In a small robot's neck this wheel turns the head, three times slower than the 17-tooth, module 0.6 pinion that drives it with up to 17 N at 20.5 mm centres. Heights count upward from the end of the hollow 12.03 mm spindle that it drives, which has a flat 5.2 mm off its axis and screw pilots 4.15 mm to either side, one of them 40° anticlockwise of the flat seen from above: a bearing's inner ring, 14.2 mm across, must be held at 1.6 mm; a fixed boss 23.2 mm across, growing to 23.9 mm, hangs down to 1.8 mm; the pinion's teeth span 6.5 to 11.3 mm; and a ceiling lies at 11.4 mm. It also carries a ring magnet (20 x 14 x 1.5 mm, with a 2.1 mm notch in its rim) over a sensor board at -6.4 mm, with its angle fixed for good, and passes a 9 x 2.8 mm plug along its axis. Expect -30 to 85 °C, grease, and 20,000 a year.

The pinion's teeth lie higher than the spindle's end, beside the fixed boss, so a flat wheel can't reach them. I make a bell: a 1.6 mm web under the spindle and a 1.4 mm wall that rises round the boss, with 51 teeth, 4 mm wide, at its top. They end 0.5 mm below the ceiling.

Acetal runs quietly on a moulded pinion and bears the load: 17 / (4 x 0.6 x 0.28) = 25 MPa at most. Three evenly spaced gates keep the wheel round.

A socket with a flat takes the spindle's end. Its rim holds the bearing's inner ring from below once two screws have drawn the web up. Below, a 13.9 mm spigot centres the magnet, and three 2 mm studs are staked over its edge; one stands in the notch, so the calibrated angle can't drift by more than a fraction of a degree. The web's opening, 9.7 x 3.6 mm, passes the plug.

The part in CadQuery (millimetres):

```python
"""Output gear. A bell: its web is screwed under the spindle, and its teeth stand up round the bearing boss.
The spindle's end, from which the brief counts heights, lies at z = 20.4."""

import math
import cadquery as cq

WALL = 1.6
LEAD_IN, CORNER = 0.3, 0.5  # chamfers that guide a piece in; the radius of moulded inside corners
SPINDLE_D = 12
SPINDLE_END = 20.4
SPINDLE_FLAT = 5.2
FLAT_ANGLE = 50
JOURNAL_D = SPINDLE_D + 0.03
BORE_L, BORE_W, BORE_CORNER, BORE_D = 9.7, 3.6, 1, 4.8  # passes the harness's 9 x 2.8 plug with its wires trailing
GEAR_SCREW_Y = 4.15
GEAR_CLEAR_D = 1.9
BEARING_INNER_D = 14.2
LOWER_BEARING_Z = 22
MODULE = 0.6
WHEEL_TEETH = 51
BACKLASH = 0.12
PRESSURE_ANGLE = 20
WHEEL_Z, WHEEL_W, BELL_R, BELL_WALL = 27.3, 4, 13.8, 1.4
MAGNET_D = 20
MAGNET_BORE = 14
MAGNET_H = 1.5
MAGNET_PLAY = 0.1
SPIGOT_WALL, STUD_D, STUD_ANGLES, STUD_HEAD_D, STUD_HEAD_H = 1, 2, (0, 120, 240), 3.6, 0.5  # they centre and hold the magnet; the first stud stands in its notch and keeps it from turning
WEB_Z = SPINDLE_END - WALL
MAGNET_Z = WEB_Z - MAGNET_H


def polar(r, angle):
    return r * math.cos(math.radians(angle)), r * math.sin(math.radians(angle))


STUDS = [polar(MAGNET_D / 2 + MAGNET_PLAY + (STUD_D / 2 if k else 0), a) for k, a in enumerate(STUD_ANGLES)]
GEAR_SCREWS = [(0, side * GEAR_SCREW_Y) for side in (1, -1)]


def turned(points):
    """A turned shape from its half section, given as (radius, height)."""
    return cq.Workplane("XZ").polyline(points).close().revolve(360, (0, 0, 0), (0, 1, 0))


def gear_outline(teeth, gap_at):
    """Involute spur teeth, with the middle of a gap at the angle gap_at."""
    pitch_r = MODULE * teeth / 2
    base_r, root_r, tip_r = pitch_r * math.cos(math.radians(PRESSURE_ANGLE)), pitch_r - 1.25 * MODULE, pitch_r + MODULE
    involute = lambda r: math.degrees(math.tan(a := math.acos(min(base_r / r, 1))) - a)
    half = lambda r: 90 / teeth - math.degrees(BACKLASH / 4 / pitch_r) + involute(pitch_r) - involute(r)
    pitch = 360 / teeth
    outline = cq.Workplane("XY").moveTo(*polar(root_r, gap_at + pitch / 2 - half(root_r)))
    for k in range(teeth):
        middle = gap_at + (k + 0.5) * pitch
        outline = (
            outline.threePointArc(polar(pitch_r, middle - half(pitch_r)), polar(tip_r, middle - half(tip_r)))
            .lineTo(*polar(tip_r, middle + half(tip_r)))
            .threePointArc(polar(pitch_r, middle + half(pitch_r)), polar(root_r, middle + half(root_r)))
        )
        if k < teeth - 1:
            outline = outline.lineTo(*polar(root_r, middle + pitch - half(root_r)))
    return outline.close()


inner, top = BELL_R - BELL_WALL, WHEEL_Z + WHEEL_W
teeth = (
    gear_outline(WHEEL_TEETH, -90)
    .moveTo(0, 0)
    .circle(BELL_R - 0.5)
    .extrude(WHEEL_W)
    .translate((0, 0, WHEEL_Z))
)

bell = (
    turned([(0, WEB_Z), (BELL_R - 0.12, WEB_Z), (BELL_R, WHEEL_Z), (BELL_R, top), (inner + 0.1, top), (inner - 0.05, SPINDLE_END),
            (BEARING_INNER_D / 2, SPINDLE_END), (BEARING_INNER_D / 2, LOWER_BEARING_Z), (0, LOWER_BEARING_Z)])
    .edges("%CIRCLE")
    .filter(lambda e: e.Center().z < SPINDLE_END + 0.1)
    .fillet(CORNER)
)

# socket for the spindle's end and its flat
socket_h = LOWER_BEARING_Z - SPINDLE_END
flat = (
    cq.Workplane("XY")
    .box(2, SPINDLE_D, socket_h, centered=(False, True, False))
    .translate((SPINDLE_FLAT + 0.02, 0, SPINDLE_END))
    .rotate((0, 0, 0), (0, 0, 1), FLAT_ANGLE)
)
socket = cq.Workplane("XY", origin=(0, 0, SPINDLE_END)).circle(JOURNAL_D / 2 + 0.01).extrude(socket_h).cut(flat)

spigot_r = (MAGNET_BORE - MAGNET_PLAY) / 2
spigot = turned([(spigot_r - SPIGOT_WALL, WEB_Z), (spigot_r - SPIGOT_WALL, MAGNET_Z), (spigot_r - LEAD_IN, MAGNET_Z),
                 (spigot_r, MAGNET_Z + LEAD_IN), (spigot_r, WEB_Z)])

under_magnet = cq.Workplane("XY", origin=(0, 0, MAGNET_Z))
studs = under_magnet.pushPoints(STUDS).circle(STUD_D / 2).extrude(MAGNET_H)
heads = (
    cq.Workplane("XY", origin=(0, 0, MAGNET_Z - STUD_HEAD_H))
    .pushPoints(STUDS)
    .circle(STUD_HEAD_D / 2)
    .extrude(STUD_HEAD_H)
)

bore = (
    cq.Workplane("XY", origin=(0, 0, WEB_Z))
    .rect(BORE_L, BORE_W)
    .extrude(WALL)
    .edges("|Z")
    .fillet(BORE_CORNER)
    .union(cq.Workplane("XY", origin=(0, 0, WEB_Z)).circle(BORE_D / 2).extrude(WALL))
)
screw_holes = cq.Workplane("XY", origin=(0, 0, WEB_Z)).pushPoints(GEAR_SCREWS).circle(GEAR_CLEAR_D / 2).extrude(WALL)

result = (
    bell.union(teeth)
    .cut(socket)
    .union(spigot)
    .union(studs)
    .union(heads)
    .cut(bore)
    .cut(screw_holes)
)
```
